Two robot wrist joints of different size have to be joined in line. The datum is the rim on the larger joint's side; depths run toward the smaller one.

- Larger joint: 87 mm across. An 83.9 mm spigot enters 6 mm. Its keyholes hook over ten M3 hexagon screws that stand in this part on a 75 mm circle and reach 4 mm past the spigot's end. A radial M3 screw at depth 3 fixes the angle.
- Smaller joint: 75 mm across, its rim at depth 14.6. It has a 72 mm H8 recess, 6 mm deep, with ten M3 threads on a 63 mm circle. A radial M3 screw through its rim needs a thread here, at depth 17.6.
- Both screw circles have the same angles. Both radial screws lie at one angle too: 7° clockwise from the middle between two neighbouring screws, seen from the larger joint.
- This part goes onto the smaller joint first, while its other face is still open.
- Four wires pass through.
- Torque: 30 N m held, 53 N m in an emergency stop.
- Quantity: 1,500 a year.

As the outer face is open when this part is fitted, plain socket screws can go straight through it into the smaller joint. Only the larger joint's side needs standing screws.

The through screws are M3 × 12. Their heads are sunk 7.1 mm below the recess floor, which leaves 7.5 mm under the head and 4.5 mm of thread in the housing. At 2.2 kN each they hold 10 × 2,200 × 0.15 × 0.0315 = 104 N m by friction, about twice the worst stop.

Both circles share their angles, so each counterbore lies just inside a tapped hole, with 1.5 mm of metal between them.

A 71.9 mm spigot centres the part in the smaller joint. The shoulder stays 0.2 mm off the rim, so the spigot's end face seats. An R5.5 edge rounds the step from 87 mm, and a 50 mm bore passes the wires. Every main surface is round, so it is turned from 6061, drilled, tapped and painted.

The part in build123d (millimetres):

```python
"""Wrist adapter."""

import math
from dataclasses import dataclass
from types import SimpleNamespace as Sizes
from build123d import *

WRIST_OFFSET = 127.8
PILOT_PLAY = 0.1  # off the diameter of a spigot
STATOR_BOND = Sizes(play=0.3, land=3)  # flexible epoxy, thick enough to follow the housing's growth of 0.07 at 80 C; a short land centres the stack
DRAFT = math.tan(math.radians(1))
THREAD = {  # pitch, clearance hole, socket head and its key, hexagon head across flats and high
    2: Sizes(pitch=0.4, clear=2.4, head=3.8, key=1.5),
    2.5: Sizes(pitch=0.45, clear=2.9, head=4.5, key=2),
    3: Sizes(pitch=0.5, clear=3.4, head=5.5, key=2.5, flats=5.5, high=2),
    4: Sizes(pitch=0.7, clear=4.5, head=7, key=3, flats=7, high=2.8),
    5: Sizes(pitch=0.8, clear=5.5, head=8.5, key=4),
    6: Sizes(pitch=1, clear=6.6, head=10, key=5, flats=10, high=4),
    10: Sizes(pitch=1.5, clear=11, head=16, key=8),
}
RIM_SLANT = 15
COUPLING_SCREWS = 10
LOCATING_ANGLE = -7
POST = Sizes(m=3, flats=5.5, stud=6, thread=7, lower=25)
NOSE_SEALED = 2.2  # the input shaft's nose reaches so far into its seal
RETAINER = Sizes(thick=1.2, rim=1.5, inset=3.5, corner=5, proud=0.1)  # proud: of the rear bearing, so that it is clamped
WHEEL = Sizes(at=0.8, thick=2, arms=4, arm=4, play=0.3, short=1.6)  # short: from its tips to the pin's axis
CLUTCH = Sizes(lining=0.8, friction=0.35, shim=0.5)
WAVE_WASHER = Sizes(thick=0.25, wave=0.5, travel=0.5, newtons=40)  # wave: what is left of it after the travel


def bearing(name, bore, outside, wide, kilonewtons, grams):
    return Sizes(name=name, bore=bore, outside=outside, wide=wide, land=round(bore + 0.32 * (outside - bore), 1),
                 spec=dict(bought=f"thin section bearing {bore} x {outside} x {wide}, radial, sealed both sides, C3, {kilonewtons} kN", grams=grams / 2))


SMALL = Sizes(name="small", bore=11, tip=15, flats=13.6, groove=14.3, clip=1, lug=3.6, shoulder=20,
              bearing=bearing("6803", 17, 26, 5, 2.1, 8), lip=23.5, snap=(16.3, 1.2), seal=(28, 3), nose=13, nose_seal=(22, 3),
              tube=10, tube_stock=10.5, tube_bearing=bearing("6800", 10, 19, 5, 1.7, 5), collar=24, collar_circle=18,
              washer=22, washer_thick=0.8, wheel_root=1.5, shim=22, board=1.6,
              pin_radius=21, hub=21, hub_neck=14, ring=29, plate=9, plate_rim=6, lead_hole=6)
LARGE = Sizes(name="large", bore=17, tip=25, flats=23, groove=23.9, clip=1.2, lug=4.4, shoulder=33,
              bearing=bearing("6806", 30, 42, 7, 4.5, 25), lip=39.5, snap=(29, 1.5), seal=(45, 4), nose=22, nose_seal=(32, 4),
              tube=15, tube_stock=16, tube_bearing=bearing("6802", 15, 24, 5, 2, 7), collar=36, collar_circle=27,
              washer=38, washer_thick=2, wheel_root=5, shim=35, board=2,
              pin_radius=27, hub=30, hub_neck=20, ring=41, plate=12, plate_rim=8, lead_hole=10)


def module(size, barrel, neck, end, mate, port, rim, arc, blend, wall, cap, coupling, gear, motor, shaft, plate, washers=0, disc=None, hollow=None, bridge=False):
    """One size of joint module, with the heights that follow from its sizes."""
    j = Sizes(**locals())
    j.face = -mate - coupling.recess  # output flange's face
    j.seat = gear.at + gear.long  # reducer on the web
    j.bearing_at = j.seat + shaft.seal[1] + 1
    j.hub = j.bearing_at + shaft.bearing.wide
    j.deck = plate.at + shaft.plate_rim  # top of the bearing plate
    j.under = j.deck - shaft.plate
    j.rear = j.under - RETAINER.proud  # rear bearing
    j.board = j.deck + POST.lower
    j.post_top = j.board + shaft.board + cap.post
    j.clutch_at = WHEEL.at - CLUTCH.lining - shaft.washer_thick
    j.clutch_top = WHEEL.at + WHEEL.thick + CLUTCH.lining + shaft.washer_thick
    j.shim_at = j.clutch_top + (disc.fitted if disc else washers * WAVE_WASHER.thick + WAVE_WASHER.wave)
    j.relief = gear.at - 0.8 * gear.o_ring[1]  # floor of the output flange, under the O-ring
    j.nose = j.relief - NOSE_SEALED
    j.tip_at = gear.at + 0.2  # the shoulder behind the input shaft's nose
    j.wave_at = gear.at + 3.2
    j.wave_end = j.wave_at + gear.teeth + 2
    j.room = barrel - 2 * wall  # at the rim's highest point
    j.room_top = rim + cap.lap + barrel / 2 * math.tan(math.radians(RIM_SLANT))
    j.room_low = j.room - 2 * DRAFT * (j.room_top - plate.at)
    j.stator_bore = motor.d + STATOR_BOND.play
    j.sleeve = 36 if shaft is LARGE else None  # bore of the rotor sleeve
    return j


SIZE_17 = module(
    17, barrel=88.5, neck=87, end=54, mate=65, port=54, rim=34, arc=(48.5, 25), blend=3, wall=2.5, shaft=SMALL, washers=2,
    cap=Sizes(d=86, top=64, edge=5, wall=2, skirt=1.5, lap=3, post=25, post_radius=35, grooves=0),
    coupling=Sizes(pilot=84, recess=6, proud=1.5, circle=75, screw=(3, 12), washer=(6, 0.5), eye=7,
                   locating=(3, 6), ring=5, slack=0, gap=5.5, sunk=1, rib=2, boss=6.6, pockets=28, window=(11, 26)),
    gear=Sizes(at=-60, d=80, long=26.5, spline=60, proud=7.5, pitch=43, teeth=6.5, roller=3.5, web=6, boss=6.6, ratio=100, rated=31, peak=70,
               circle=74, count=12, screw=(3, 25), out_circle=54, out_count=12, out_screw=(3, 12), grip=7, o_ring=(46, 1), grams=(290, 220, 60)),
    motor=Sizes(at=-19, d=60, stack=10, winding=4.5, gap=43, bore=33, rim=1.8, slots=18, poles=20, torque=0.5, grams=(68, 70, 54)),
    plate=Sizes(at=1, d=80, circle=71, screw=(3, 12), board=78, notch=(31, 20)))
SIZE_14 = module(
    14, barrel=76.5, neck=75, end=45, mate=54.3, port=48.2, rim=29, arc=(41.5, 24.5), blend=2.5, wall=2.5, shaft=SMALL, washers=1,
    cap=Sizes(d=75, top=60.5, edge=3.5, wall=2, skirt=1.5, lap=2.5, post=14, post_radius=30, grooves=0),
    coupling=Sizes(pilot=72, recess=6, proud=1.5, circle=63, screw=(3, 12), washer=(6, 0.5), eye=7,
                   locating=(3, 6), ring=3.6, slack=0, sunk=0, rib=2, boss=6.6, pockets=24, window=(9, 21)),
    gear=Sizes(at=-50, d=70, long=23.5, spline=50, proud=7, pitch=35, teeth=6, roller=3.5, web=6, boss=6, ratio=100, rated=10, peak=36,
               circle=64, count=8, screw=(3, 22), out_circle=44, out_count=8, out_screw=(3, 12), grip=7, o_ring=(37, 1), grams=(220, 150, 40)),
    motor=Sizes(at=-15, d=50, stack=14, winding=4, gap=35, bore=26, rim=1.6, slots=18, poles=20, torque=0.42, grams=(69, 43, 49)),
    plate=Sizes(at=8, d=68, circle=60, screw=(3, 12), board=68, notch=(26, 18)))
ADAPTER = Sizes(long=WRIST_OFFSET - SIZE_17.mate - SIZE_14.port, edge=5.5, bore=50)
SIDEWAYS = Rot(0, 90, 0) * Rot(0, 0, 180)  # swaps x and z: from a module's axis to its port's
FLIP = Rot(180, 0, 0)


class R(float):
    """Marks a corner's size as a radius; a plain number is a chamfer."""


def contour(points):
    """Corners (diameter, z[, chamfer or R]) of a closed section as (radius, z, centre); centre is that of the arc which ends there."""
    spots, out = [Vector(p[0] / 2, p[1]) for p in points], []
    for k, (point, here) in enumerate(zip(points, spots)):
        if len(point) < 3:
            out.append((here.X, here.Y, None))
            continue
        back, on = (spots[k - 1] - here).normalized(), (spots[(k + 1) % len(spots)] - here).normalized()
        size, centre = point[2], None
        if isinstance(size, R):
            half = math.acos(back.dot(on)) / 2
            middle = here + (back + on).normalized() * (size / math.sin(half))
            size, centre = size / math.tan(half), (middle.X, middle.Y)
        start, end = here + back * size, here + on * size
        out += [(start.X, start.Y, None), (end.X, end.Y, centre)]
    return out


def section(points):
    """The sketch of a round piece's half section."""
    corners = contour(points)
    with BuildSketch(Plane.XZ, mode=Mode.PRIVATE) as sketch:
        with BuildLine():
            for a, b in zip(corners, corners[1:] + corners[:1]):
                start, end = Vector(a[:2]), Vector(b[:2])
                if b[2]:
                    centre = Vector(b[2])
                    ThreePointArc(start, centre + (start + end - centre * 2).normalized() * (start - centre).length, end)
                else:
                    Line(start, end)
        make_face()
    return sketch.sketch


def turned(points):
    with BuildPart() as piece:
        revolve(section(points), Axis.Z)
    return piece.part


def polar(radius, angle):
    return radius * math.cos(math.radians(angle)), radius * math.sin(math.radians(angle))


def circle_of(diameter, count, start=None):
    """Evenly spaced places; without a start angle they straddle the x axis."""
    return [polar(diameter / 2, (180 / count if start is None else start) + k * 360 / count) for k in range(count)]


@dataclass
class Holes:
    """Like holes in the face z = at of a frame, drilled from above, or from below if side is -1."""
    name: str
    places: list
    at: float
    d: float
    deep: float
    side: int = 1
    frame: Location = None
    thread: tuple = None  # size, pitch, depth
    counterbore: tuple = None  # diameter, depth
    countersink: float = None  # diameter, at 90 degrees
    reamed: bool = False
    flat: bool = False

    def mouths(self):
        return [(self.frame or Pos()) * Pos(x, y, self.at) * (Pos() if self.side > 0 else FLIP) for x, y in self.places]


def tapped(name, places, at, m, engaged, pitch=None, **more):
    """Tapped holes for screws that go in so far: the tap and the drill each go 1.5 pitches further, or more."""
    pitch = pitch or THREAD[m].pitch
    run_out = math.ceil(16 * pitch) / 10
    return Holes(name, places, at, round(m - pitch, 2), more.pop("deep", engaged + 2 * run_out), thread=(m, pitch, engaged + run_out), **more)


def drill(*sets):
    """Cuts sets of holes from the piece that is being built."""
    tools = []
    for holes in sets:
        wide, down = holes.counterbore or (holes.thread[::2] if holes.thread else (holes.d, None))
        point = 0 if holes.flat else holes.d / 2 * math.tan(math.radians(20))
        step = [(wide, -down), (holes.d, -down)] if down else []
        if holes.countersink:
            wide, step = holes.countersink, [(wide, (wide - holes.countersink) / 2), *step]
        tool = turned([(0, 0), (wide, 0), *step, (holes.d, -holes.deep), (0, -holes.deep - point)])
        tools += [mouth * tool for mouth in holes.mouths()]
    add(tools, mode=Mode.SUBTRACT)


def recess_corners(c):
    """A port's pilot recess, from its floor to its rim."""
    return [(c.pilot, -c.recess), (c.pilot, 0, 0.3)]


def locating_frame(c):
    return Pos(0, 0, -c.recess / 2) * Rot(0, 0, LOCATING_ANGLE) * SIDEWAYS


def port_holes(j, port=Pos(), longer=0):
    c = j.coupling
    m = c.screw[0]
    return [tapped("coupling threads", circle_of(c.circle, COUPLING_SCREWS), -c.recess, m, 1.5 * m + longer, frame=port),
            Holes("locating hole", [(0, 0)], j.neck / 2, 3.1, (j.neck - c.pilot) / 2 + 0.5, frame=port * locating_frame(c))]


def locating_thread(j, port=Pos()):
    c = j.coupling
    m, long = c.locating
    return tapped("locating thread", [(0, 0)], c.pilot / 2, m, long - (j.neck - c.pilot) / 2, frame=port * locating_frame(c))


def wrist_adapter_section():
    a, large, small = ADAPTER, SIZE_17.coupling, SIZE_14.coupling
    face, spigot = -a.long - small.recess, small.pilot - PILOT_PLAY
    return [(a.bore, face, 1), (spigot, face, 0.5), (spigot, 0.2 - a.long), (SIZE_17.neck, 0.2 - a.long, R(a.edge)), (SIZE_17.neck, 0),
            *recess_corners(large)[::-1], (a.bore, -large.recess, 1)]


def wrist_adapter_holes():
    small = SIZE_14.coupling
    screw = THREAD[small.screw[0]]
    return [Holes("screw holes", circle_of(small.circle, COUPLING_SCREWS), -SIZE_17.coupling.recess, screw.clear, ADAPTER.long + 0.3,
                  counterbore=(screw.head + 0.5, ADAPTER.long - small.recess - small.proud)),
            *port_holes(SIZE_17), locating_thread(SIZE_14, Pos(0, 0, -ADAPTER.long))]


with BuildPart() as adapter:
    revolve(section(wrist_adapter_section()), Axis.Z)
    drill(*wrist_adapter_holes())

result = adapter.part
```
